Between the shoulder and elbow of a robot arm we need a link with two equal ends.

Datum: the link's middle, z along it. Each neighbour is a housing 116 mm across with a lip: bore 104 mm, outside 113 mm. The shoulders at the lips' roots lie at z = ±150.5. Each lip reaches 11.3 mm from its shoulder toward the middle, and the seat for our end lies 2.2 mm behind the shoulder. Sixteen radial M4 countersunk screws, 12 mm long, come through each lip 5.6 mm from the shoulder, the first 11.25° from x. A 3 mm dowel stands 4 mm out of each seat, 47.4 mm off the axis: toward +y at the lower end, −y at the upper.

A wiring harness passes through the middle. The joints must hold IP66. Worst load: 204 N m of bending. Low weight matters, since the shoulder lifts this link. 1,000 a year.

Weight and a clear passage call for a hollow link; two accurate ends call for one piece. It is A356, gravity die cast round a sand core, with both spigots turned afterwards.

The body narrows from 116 mm at the ends to 90 mm over the middle 100 mm, with a 4.5 mm wall there. Its section modulus is 24,600 mm³, so 204 N m gives 8 MPa. Strength does not govern the wall.

The spigots are 103.96 mm in diameter, 0.04 mm under the lips' bore, and measure 305.4 mm from end face to end face. Their wall is 12.5 mm thick, so the M4 threads stay blind: the drill's point stops 1.3 mm short of the hollow and no leak path opens. A step 1.2 mm deep at each end face takes a 1.5 mm O-ring, squeezed by 20 % on the seat.

The model, in FreeCAD:

```python
"""Upper arm."""

import FreeCAD as App
import Part
from FreeCAD import Vector
from math import asin, cos, radians, sin, tan

SHOULDER_OFFSET = 144.8
UPPER_ARM_LENGTH = 425
BAND_GAP = 0.5
LEDGE_DEPTH = 2.2  # under a lip's shoulder
GLAND_WIDTH = 2
GLAND_DEPTH = 1.2
PLAY = 0.04
PITCH = {2: 0.4, 2.5: 0.45, 3: 0.5, 4: 0.7, 5: 0.8, 6: 1, 8: 1.25}


class Large:
    """J1 to J3. The origin is where the neck's axis (+x) meets the joint's; the cap is at +z, the output at -z."""
    r, end, neck = 58, -71, 62
    mate = neck - SHOULDER_OFFSET  # shoulder of the piece that the output carries
    # everything from here on lies inside
    spigot_r = 52

    class lock:
        d, count, thread, z = 4, 16, 8.8, 5.6

    class dowel:
        d, length, r = 3, 8, 47.4

    hollow_r = 39.5


class ARM:
    waist_r, waist, wall = 45, 100, 4.5


def outline(*corners):
    """A closed outline on the XZ plane."""
    points = [Vector(x, 0, z) for x, z in corners]
    return Part.Face(Part.makePolygon(points + points[:1]))


def spaced(count):
    return [180 / count + 360 / count * k for k in range(count)]


def radial(r, angles, z):
    outward = App.Placement(Vector(r, 0, z), App.Rotation(Vector(0, 1, 0), 90))
    return [App.Placement(Vector(), App.Rotation(Vector(0, 0, 1), a)) * outward for a in angles]


FLIP = App.Placement(Vector(), App.Rotation(Vector(1, 0, 0), 180))


class Holes:
    """Like holes. Each place is a mouth, with z out of the metal; depth is that of the full diameter or the thread."""

    def __init__(self, places, d, depth, kind):
        self.places = places
        self.d = d
        self.depth = depth
        self.kind = kind  # "ream" or "tap"

    @property
    def drill(self):
        """Diameter of the drill, and how deep its point goes."""
        if self.kind == "tap":
            pitch = PITCH[self.d]
            d, depth = self.d - pitch, self.depth + 2 * pitch
        else:
            d, depth = round(self.d - 0.1, 1), self.depth + 0.6
        return round(d, 2), depth + d / 2 / tan(radians(59))

    def section(self):
        r, (d, point) = self.d / 2, self.drill
        wall = [(r, -self.depth), (d / 2, -self.depth), (d / 2, d / 2 / tan(radians(59)) - point)]
        return outline((0, 0.2), (r, 0.2), *wall, (0, -point))


def drill(shape, groups):
    cutters = []
    for holes in groups.values():
        cutter = holes.section().revolve(Vector(), Vector(0, 0, 1), 360)
        cutters += [cutter.transformed(place.toMatrix()) for place in holes.places]
    return shape.cut(cutters)


def band_width(s):
    return s.end - s.mate - BAND_GAP


def lock_places(s, r):
    return radial(r, spaced(s.lock.count), s.lock.z)


def spigot_corners(s, z=0):
    """From the end face over the O-ring's step to the spigot's diameter."""
    r, step, roof = s.spigot_r - PLAY / 2, s.spigot_r - GLAND_WIDTH, z - LEDGE_DEPTH + GLAND_DEPTH
    return [(step, z - LEDGE_DEPTH), (step, roof), (r - 0.3, roof), (r, roof + 0.3)]


def spigot_holes(s, *frames):
    dowel_place = App.Placement(Vector(0, s.dowel.r, -LEDGE_DEPTH), App.Rotation()) * FLIP
    return {"lock threads": Holes([f * p for f in frames for p in lock_places(s, s.spigot_r)], s.lock.d, s.lock.thread, "tap"),
            "dowel hole": Holes([f * dowel_place for f in frames], s.dowel.d + 0.1, s.dowel.length / 2 + 0.5, "ream")}


ARM_MATE = UPPER_ARM_LENGTH / 2 - Large.neck  # the upper arm lies along z, about its middle
LOWER_END = App.Placement(Vector(0, 0, -ARM_MATE), App.Rotation())
ARM_ENDS = (LOWER_END, FLIP * LOWER_END)


def link_end(s, z=0):
    """The end of a link, from inside its spigot round to where its skin begins."""
    skin = z + band_width(s) + BAND_GAP
    return [(s.hollow_r, z - LEDGE_DEPTH), *spigot_corners(s, z), (s.spigot_r - PLAY / 2, skin), (s.r, skin)]


def upper_arm_holes():
    return spigot_holes(Large, *ARM_ENDS)


def upper_arm_body(room):
    """The upper arm's outside, or the room in it."""
    end, waist_r = link_end(Large, -ARM_MATE), ARM.waist_r - room * ARM.wall
    if room:
        end = [end[0], (Large.hollow_r, end[-1][1] + 1), (Large.r - ARM.wall - 3, end[-1][1] + 10)]

    # the flank is an arc that leaves the waist along z
    waist_z = ARM.waist / 2
    across, along = end[-1][0] - waist_r, -waist_z - end[-1][1]
    flank_r = (across ** 2 + along ** 2) / (2 * across)
    half = asin(along / flank_r) / 2
    mid_x, mid_z = waist_r + flank_r * (1 - cos(half)), waist_z + flank_r * sin(half)

    lower = [Vector(0, 0, end[0][1])] + [Vector(x, 0, z) for x, z in end]
    upper = [Vector(p.x, 0, -p.z) for p in reversed(lower)]
    waist = Vector(waist_r, 0, -waist_z), Vector(waist_r, 0, waist_z)
    profile = Part.Wire([
        *Part.makePolygon(lower).Edges,
        Part.Arc(lower[-1], Vector(mid_x, 0, -mid_z), waist[0]).toShape(),
        Part.LineSegment(*waist).toShape(),
        Part.Arc(waist[1], Vector(mid_x, 0, mid_z), upper[0]).toShape(),
        *Part.makePolygon(upper + lower[:1]).Edges,
    ])
    return Part.Face(profile).revolve(Vector(), Vector(0, 0, 1), 360)


skin, room = upper_arm_body(False), upper_arm_body(True)
arm = drill(skin.cut(room), upper_arm_holes())

result = arm
Part.show(result)
```
